This is the front of a 19-inch, 1U patch panel that holds 48 push-in couplers. Heights count from the panel's middle, depths from its front.

- Rack: 482.6 mm wide, at most 43.7 high; M6 screws on 465.1 by 31.75 centres; at most 450 wide behind the ears.
- Couplers: two rows of 24 at 17.8 pitch, each 14.9 wide, from 3.7 to 20.1 above or below the middle. They enter from behind until flush with the front, and their feet stop behind the middle strip.
- Each coupler's earth spring, 8 wide with its crest 10.2 deep, presses outward on a conducting surface at height 20.3.
- A flat plate, 449 wide and 1.5 thick, closes the back, its rear face 11 deep. Its corner tabs, 4 wide, reach height 21.8 at its outer ends. Its teeth between the couplers, 2.6 wide, reach height 20.3 and are laser-welded to this part there, from behind.
- A pulled cord puts 154 N on the surface above its coupler.
- Dry rooms; 12,000 a year.

The spring surface at 20.3 and the height limit leave 1.55 mm, so I use 1.5 mm DC01 steel and a face 43.6 high. It is folded back 11 mm at top and bottom in a progressive die and nickel plated, as paint would stop the earth current.

The inside of each bend starts at height 19.5, but the couplers reach 20.1. The windows therefore run right through the bends and end 3.1 mm behind the face. They are 15.2 wide, which gives 0.3 of play and leaves webs of 2.6. The middle strip of 7.4 stops the couplers' feet.

Each flange has a 9 by 3.5 slot over every coupler. Behind it a land 2.2 wide remains, and the spring's crest meets that. The flange can't carry a pulled cord's 154 N alone: some 10 mm behind the face, it would put about 800 MPa on the two nearest webs. The rear plate's welded teeth hold it, two of them at 154 / (2 × 2.6 × 1.5) = 20 MPa.

Notches 4.1 wide, open at the flanges' ends, take the rear plate's tabs. The flanges are 449 long, with reliefs beside them so that the ears stay flat. Slots of 10 by 7 take up tolerance in the rack.

CAD program (CadQuery, mm):

```python
"""Faceplate."""

import cadquery as cq

PANEL_W, PANEL_H, PANEL_R = 482.6, 43.6, 4
SHEET, SHEET_R = 1.5, 0.8  # thickness, and radius inside the bends
RACK_X, RACK_Z, EAR_SLOT = 465.1, 31.75, (10, 7)
FLANGE_W, FLANGE_D = 449, 11
COLUMNS, PITCH = 24, 17.8
WINDOW_W, SILL_Z, WINDOW_Y, PUNCH_R = 15.2, 3.7, 3.1, 0.6
SLOT_W, SLOT_FRONT, SLOT_REAR, SLOT_R = 9, 5.3, 8.8, 0.4  # slots in the flanges, over the couplers' earth springs
CORNER_TAB = 4
TAB_PLAY = 0.1
FOLD = SHEET + SHEET_R
ON_Y0 = (True, False, True)


def across(y):
    """Workplane (x, z) at a depth; it faces the front."""
    return cq.Workplane("XZ", origin=(0, y, 0))


def band(spacing, count, width, low, high):
    """A row of punches through the upper flange, each a rectangle between two depths."""
    return (
        cq.Workplane("XY", origin=(0, (low + high) / 2, PANEL_H / 2))
        .rarray(spacing, 1, count, 1)
        .rect(width, high - low)
        .extrude(-FOLD)
    )


# folded channel
inside = (
    cq.Workplane("XY", origin=(0, SHEET, 0))
    .box(FLANGE_W, FLANGE_D, PANEL_H - 2 * SHEET, centered=ON_Y0)
    .edges("|X and <Y")
    .fillet(SHEET_R)
)
plate = (
    cq.Workplane("XY")
    .box(FLANGE_W, FLANGE_D, PANEL_H, centered=ON_Y0)
    .edges("|X and <Y")
    .fillet(FOLD)
    .cut(inside)
)

# ears, with reliefs beside the flanges
reliefs = (
    across(SHEET)
    .rarray(FLANGE_W + SHEET, PANEL_H, 2, 2)
    .slot2D(2 * FOLD + SHEET, SHEET, 90)
    .extrude(SHEET)
)
rack_slots = across(SHEET).rarray(RACK_X, RACK_Z, 2, 2).slot2D(*EAR_SLOT).extrude(SHEET)
ears = (
    across(SHEET)
    .rect(PANEL_W, PANEL_H)
    .extrude(SHEET)
    .edges("|Y")
    .fillet(PANEL_R)
    .cut(across(SHEET).rect(FLANGE_W, PANEL_H).extrude(SHEET))
    .cut(reliefs)
    .cut(rack_slots)
)
plate = plate.union(ears)

# port windows
windows = (
    across(SHEET)
    .rarray(PITCH, PANEL_H / 2 + SILL_Z, COLUMNS, 2)
    .rect(WINDOW_W, PANEL_H / 2 - SILL_Z)
    .extrude(SHEET)
    .edges("|Y")
    .fillet(PUNCH_R)
)
plate = plate.cut(windows)

# they run through the bends
bends = band(PITCH, COLUMNS, WINDOW_W, -WINDOW_Y, WINDOW_Y).edges("|Z").fillet(PUNCH_R)
slots = band(PITCH, COLUMNS, SLOT_W, SLOT_FRONT, SLOT_REAR).edges("|Z").fillet(SLOT_R)
# notches for the retaining plate
notches = band(FLANGE_W - CORNER_TAB, 2, CORNER_TAB + 2 * TAB_PLAY, FLANGE_D - SHEET, FLANGE_D)
for punches in (bends, slots, notches):
    plate = plate.cut(punches).cut(punches.mirror("XY"))

result = plate
```
